Under the top wall of a switch box, a drive arm turns with the handle and must be stopped at 15° to one side of its middle position and 17° to the other. The arm is 18 mm wide with straight edges from 45 to 111 mm from its pivot's axis, and lies between 4.2 and 8.2 mm below the wall's underside. A hand can force it against either stop with 12 Nm; the box is used indoors, and one stop for each end of the travel makes 4,000 a year.

Each stop is a small angle: its foot is spot-welded under the wall and its other leg hangs down beside the arm. I use 2 mm DC01, laser-cut and bent, and powder coated with the wall after welding.

The stop is centred 95 mm from the pivot, where 12 Nm becomes 12 / 0.095 = 126 N. Closer in, the force would rise. The leg is 25 mm wide and hangs 10 mm down, 1.8 mm past the arm's lower face, so the arm's full thickness meets it. With the force at that lower face, the leg's root sees about 126 × 7.2 / 16.7 = 54 MPa, which this steel bears.

The foot lies over the arm's path. It takes 2 mm of the 4.2 mm there and leaves 2.2 mm free. The angle is symmetrical along the arm, so the same piece turned half round serves the other end of the travel.

CAD program (OpenSCAD, mm):

```openscad
// Handle stop.

$fn = 96;

STRIP = 2;
ARM_W = 18;
STOP_W = 25;
DROP = 10;
BEND_R = STRIP;  // inside the bend

// Points of an arc about c, from angle a to angle b.
function arc(c, r, a, b, n = $fn / 4) =
    [for (i = [0 : n]) let (w = a + (b - a) * i / n) c + r * [cos(w), sin(w)]];

// The section of the bent strip: flat across the arm, then down past its edge.
module section() {
    edge = ARM_W / 2 + STRIP;
    centre = [edge - STRIP - BEND_R, -STRIP - BEND_R];
    polygon(concat(
        [[-ARM_W / 2, -STRIP], [-ARM_W / 2, 0]],
        arc(centre, BEND_R + STRIP, 90, 0),
        [[edge, -DROP], [edge - STRIP, -DROP]],
        arc(centre, BEND_R, 0, 90)
    ));
}

// x runs along the drive arm, from 95 mm off its pivot; y runs across it, from its middle line; z = 0 is the wall's underside
rotate([90, 0, 90])
    linear_extrude(height = STOP_W, center = true)
        section();
```
